Robot motor shaft: 60 N m peak, 3,300 rpm, 1,500 a year. Datum is the gearbox face, rearward positive. It carries, from the front:

- a pinion with a 25.04 mm shank, 32 long, shoulder at -23, pressed in with up to 34 kN and held by an M8 screw ending at 21. Tooth forces at -67.5, radius 24.5: 2.45 kN tangential, 0.95 separating, 0.89 axial either way
- a seal lip on 40 mm at -11, in hot oil
- a locknut M45x1.5, -3 to 7, with two turns of thread showing in front
- a bearing, bore 45, 7 to 26
- the rotor core, bore 49.97, 46 to 146, with a tab 6 wide and 2 deep, and a 6 mm balance ring of that bore at each end
- a brake hub, bore 36, 160 to 184, key 10x8x20, circlip; 35 N m
- a bearing, bore 30, 212 to 225, circlip
- a bonded stub, whose 15.96 mm shank reaches 18 mm into the shaft's end at 228.5.

Everything sits on one axis, so the shaft is turned from quenched and tempered 42CrMo4 and its seats are ground between centres. Diameters step down from a 54 mm collar, which stops the front bearing on one side and the front balance ring on the other.

The highest bending stress is in the groove behind the seal land, 39.4 mm across over the 25 mm bore: 168 N m / 5,030 mm³ = 33 MPa. The seal land is hardened against the lip.

The core seat is 50.04 mm, 0.07 mm tight, and its keyway runs out to the rear so that the tab can slide in. The shoulder for the hub, 42 mm across, also backs the shaft while the pinion is pressed in: 34 kN on 291 mm² is 117 MPa.

The thread starts at -6, two pitches ahead of the nut. The journals are 45.01 and 30.01 mm. The rear end is bored 16 mm, with room for glue round the stub.

The model, in FreeCAD:

```python
"""Shaft."""

import math
import FreeCAD as App
import Part
from FreeCAD import Vector

PITCH = {3: 0.5, 4: 0.7, 5: 0.8, 6: 1, 8: 1.25}
PRESS = 0.04
SEAT = 0.01
SLIP = 0.02
NOSE_AT, NOSE_D = -23, 40
SHANK_D, SHANK_L = 25, 32
FRONT_BORE = 45
FRONT_W = 19
FRONT_AT = 7
FRONT_END = FRONT_AT + FRONT_W
NUT_W = 10
NUT_PITCH = 1.5
STACK_AT = 46
STACK_L = 100
STACK_END = STACK_AT + STACK_L
CORE_SEAT_D = 50
COLLAR_D = 54
TAB_W, TAB_H, TAB_PLAY = 6, 2, 0.1
BALANCE_T = 6
RELIEF_W, RELIEF = 2, 0.3
HUB_AT = 160
HUB_L = 24
HUB_BORE = 36
HUB_STOP_D = 42
KEY_W = 10
KEY_L = 20
KEY_SEAT = 5
HUB_CLIP = (34, 1.75, 1.85)  # DIN 471: groove diameter, clip thickness, groove width
REAR_BORE = 30
REAR_W = 13
REAR_AT = 212
REAR_CLIP = (28.6, 1.5, 1.6)
SHAFT_END = 228.5
STUB_SHANK_D = 16
STUB_SHANK_L = 18


def slope(depth, angle):
    return depth * math.tan(math.radians(angle))


def chamfered(contour):
    """The contour's corners, with each chamfer as two points; a rounded corner keeps its third number."""
    points = []
    for k, (r, z, *size) in enumerate(contour):
        if not size or size[0] < 0:
            points.append((r, z, *size))
            continue
        for other in (contour[k - 1], contour[(k + 1) % len(contour)]):
            step = size[0] / math.dist((r, z), other[:2])
            points.append((r + (other[0] - r) * step, z + (other[1] - z) * step))
    return points


def section(*contours):
    """Half of a turned shape, closed, ready to revolve about z."""
    points = chamfered([p for contour in contours for p in contour])
    corners = []  # one point each, or the three points of an arc in a rounded square corner
    for k, (r, z, *size) in enumerate(points):
        corner = Vector(r, 0, z)
        if not size:
            corners.append([corner])
            continue
        radius = -size[0]
        before, after = points[k - 1], points[(k + 1) % len(points)]
        start = corner + (Vector(before[0], 0, before[1]) - corner).normalize() * radius
        end = corner + (Vector(after[0], 0, after[1]) - corner).normalize() * radius
        centre = start + end - corner
        corners.append([start, centre + (corner - centre).normalize() * radius, end])
    edges = []
    for k, corner in enumerate(corners):
        if len(corner) == 3:
            edges.append(Part.Arc(*corner).toShape())
        edges.append(Part.LineSegment(corner[-1], corners[(k + 1) % len(corners)][0]).toShape())
    return Part.Face(Part.Wire(edges))


def revolve(half):
    return half.revolve(Vector(0, 0, 0), Vector(0, 0, 1), 360)


def groove(root_d, z, width, top_d):
    return section([(root_d / 2, z), (top_d / 2, z), (top_d / 2, z + width), (root_d / 2, z + width)])


def tapped(size, depth):
    """A blind tapped hole below z = 0: the thread at its major diameter, then the drilled room under it."""
    core, drilled = (size - PITCH[size]) / 2, depth + 3 * PITCH[size]
    return revolve(section([(0, 0), (size / 2, 0), (size / 2, -depth), (core, -depth), (core, -drilled), (0, -drilled - slope(core, 20))]))


def keyway(floor, z, length, width, depth):
    """A round-ended slot along z, from its low end at z, raised from the floor towards +x."""
    r = width / 2
    low, high = z + r, z + length - r
    a, b = Vector(floor, -r, low), Vector(floor, -r, high)
    c, d = Vector(floor, r, high), Vector(floor, r, low)
    outline = Part.Wire([
        Part.LineSegment(a, b).toShape(),
        Part.Arc(b, Vector(floor, 0, high + r), c).toShape(),
        Part.LineSegment(c, d).toShape(),
        Part.Arc(d, Vector(floor, 0, low - r), a).toShape(),
    ])
    return Part.Face(outline).extrude(Vector(depth, 0, 0))


NUT_AT, CORE_AT, CORE_END = FRONT_AT - NUT_W, STACK_AT - BALANCE_T, STACK_END + BALANCE_T
THREAD_AT = NUT_AT - 2 * NUT_PITCH  # two turns stand out of the nut, so that the locking ring in its outer face grips full thread
SHAFT_FRONT = [(NOSE_D / 2, NOSE_AT, 1), (NOSE_D / 2, THREAD_AT), (FRONT_BORE / 2, THREAD_AT, 1.2), (FRONT_BORE / 2, FRONT_AT - 1),
               ((FRONT_BORE + SEAT) / 2, FRONT_AT), ((FRONT_BORE + SEAT) / 2, FRONT_END), (COLLAR_D / 2, FRONT_END, 0.5)]
SHAFT_REAR = [(COLLAR_D / 2, CORE_AT, 0.5), ((CORE_SEAT_D + PRESS) / 2, CORE_AT), ((CORE_SEAT_D + PRESS) / 2, CORE_END + 1, 1), (HUB_STOP_D / 2, CORE_END + 1, -2), (HUB_STOP_D / 2, HUB_AT, 0.5),
              ((HUB_BORE - SLIP) / 2, HUB_AT), ((HUB_BORE - SLIP) / 2, REAR_AT, 0.5), ((REAR_BORE + SEAT) / 2, REAR_AT), ((REAR_BORE + SEAT) / 2, SHAFT_END, 0.6)]
NOSE_FLOOR, STUB_FLOOR, NOSE_TAP = NOSE_AT + SHANK_L + 2, SHAFT_END - STUB_SHANK_L - 2, 14
NOSE_BORE = [(SHANK_D / 2 + 0.8, NOSE_AT), (SHANK_D / 2, NOSE_AT + 0.8), (SHANK_D / 2, NOSE_FLOOR)]
STUB_BORE = [(STUB_SHANK_D / 2 + 0.8, SHAFT_END), (STUB_SHANK_D / 2, SHAFT_END - 0.8), (STUB_SHANK_D / 2, STUB_FLOOR)]
THREAD_RELIEF = (FRONT_BORE - 2.4, FRONT_AT - 2.5, 3.15)
FRONT_GROOVES = [THREAD_RELIEF, (NOSE_D - 2 * RELIEF, THREAD_AT - RELIEF_W, RELIEF_W), (FRONT_BORE - 2 * RELIEF, FRONT_END - RELIEF_W, RELIEF_W)]
REAR_GROOVES = [(CORE_SEAT_D - 2 * RELIEF, CORE_AT, RELIEF_W), (HUB_BORE - 2 * RELIEF, HUB_AT, RELIEF_W), (REAR_BORE - 2 * RELIEF, REAR_AT, RELIEF_W),
                (HUB_CLIP[0], HUB_AT + HUB_L, HUB_CLIP[2]), (REAR_CLIP[0], REAR_AT + REAR_W, REAR_CLIP[2])]
TAB_SEAT, KEY_FLOOR, KEY_MIDDLE = CORE_SEAT_D / 2 - TAB_H - 0.3, HUB_BORE / 2 - KEY_SEAT, HUB_AT + HUB_L / 2

shaft = revolve(section([(0, NOSE_AT)], SHAFT_FRONT, SHAFT_REAR, [(0, SHAFT_END)]))
for root, z, width in FRONT_GROOVES + REAR_GROOVES:
    shaft = shaft.cut(revolve(groove(root, z, width, COLLAR_D)))
shaft = shaft.cut(revolve(section(NOSE_BORE, [(0, NOSE_FLOOR), (0, NOSE_AT)])))
shaft = shaft.cut(revolve(section(STUB_BORE, [(0, STUB_FLOOR), (0, SHAFT_END)])))
nose_tap = tapped(8, NOSE_TAP).rotated(Vector(0, 0, 0), Vector(1, 0, 0), 180)
shaft = shaft.cut(nose_tap.translated(Vector(0, 0, NOSE_FLOOR)))
# keyway for the laminations' tabs, open to the rear
shaft = shaft.cut(keyway(TAB_SEAT, STACK_AT - TAB_W / 2, CORE_END - STACK_AT + 2 * TAB_W, TAB_W + TAB_PLAY, TAB_H + 1))
shaft = shaft.cut(keyway(KEY_FLOOR, KEY_MIDDLE - KEY_L / 2, KEY_L, KEY_W, KEY_SEAT))

result = shaft.removeSplitter()
Part.show(result)
```
